A robot finger's first link needs a grip surface on its palm side. The link is a smooth metal bar 19 mm wide. Take x along it, with the joints at 0 and 43, y toward the palm with the flat palm face at 8.5, and z across from the middle (mm).

The middle 13 mm of the width is the core. The outer 3 mm on each side are covers that must come off for repair without destroying the pad. Their screws have flush heads 2.4 across at x 10.5 and 32.5, y 6.8, on both flanks, and must stay reachable. When the finger folds, nothing may pass lines at 41.5 degrees from each joint's centre by more than 0.2. Neighbouring fingers stand 22 apart and must not rub.

Each pad takes about 10 N from a held object, in dry rooms, with traces of gear grease. Make 500 a year.

Grip and grease together point to nitrile rubber, at 60 Shore A, pressed in a simple mould. I shape it as a saddle: 1.3 mm thick on the palm face, with 0.8 mm skirts down both flanks. That makes it 20.6 mm wide and leaves 1.4 mm to a neighbour with the same pad.

It is bonded to the core only. The bond covers about 13 × 24 mm, so 10 N of drag is 0.03 MPa. The skirts stay loose and fold back when a cover comes off. Round each screw the skirt grows an ear of 2.05 mm radius with a 2.4 mm hole, so a driver reaches the head through the rubber.

The ends slope along the 41.5 degree lines, which lets the pad run from x 7.8 to 35.2 without blocking the fold. Only the ears pass those lines, by just under 0.2 mm. Its long outer edges are rounded to 1.2 mm.

CAD program (build123d, mm):

```python
"""Long pad."""

import math
from build123d import *

PROXIMAL = 43
LINK_R = 8.5
COVER_Z = 9.5
FORK_RELIEF = 41.5
COVER_SCREW, EAR_R = (10.5, 6.8), 2.05
PAD_Y, PAD_SKIRT, PAD_Z = 9.8, COVER_SCREW[1], 10.3
LONG_PAD = (7.8, 35.2)
KNUCKLE_MOTOR, JOINT_MOTOR = (13, 15.45), (11, 14.4)  # diameter, distance from the joint; motors made to order
PAN_D = 2.4
PROXIMAL_DRIVES = [(0, 1, KNUCKLE_MOTOR), (PROXIMAL, -1, JOINT_MOTOR)]  # the joint's place, the way to its motor, the motor


def cover_screws(drives):
    return [(joint + toward * COVER_SCREW[0], side * COVER_SCREW[1]) for joint, toward, _ in drives for side in (1, -1)]


def area(xs, ys, radius=0, mode=Mode.ADD):
    with Locations((sum(xs) / 2, sum(ys) / 2)):
        if radius:
            RectangleRounded(xs[1] - xs[0], ys[1] - ys[0], radius, mode=mode)
        else:
            Rectangle(xs[1] - xs[0], ys[1] - ys[0], mode=mode)


def pad(profile, ears):
    """A rubber saddle over a link's palm side, with an ear round each cover screw there."""
    with BuildPart() as saddle:
        with BuildSketch():
            Polygon(*profile, align=None)
            with Locations(*ears):
                Circle(EAR_R)
                Circle(PAN_D / 2, mode=Mode.SUBTRACT)
        extrude(amount=PAD_Z, both=True)
        with BuildSketch(Plane.YZ):
            area((0, PAD_Y), (-PAD_Z, PAD_Z), 1.2)
            area((-1, LINK_R), (-COVER_Z, COVER_Z), mode=Mode.SUBTRACT)
        extrude(amount=PROXIMAL, mode=Mode.INTERSECT)
    return saddle.part


(x0, x1), slope = LONG_PAD, math.tan(math.radians(FORK_RELIEF))
profile = [(x0, PAD_SKIRT), (x1, PAD_SKIRT), (x1, x0 * slope), (PROXIMAL - PAD_Z / slope, PAD_Z), (PAD_Z / slope, PAD_Z), (x0, x0 * slope)]

result = pad(profile, cover_screws(PROXIMAL_DRIVES)[::2])
```
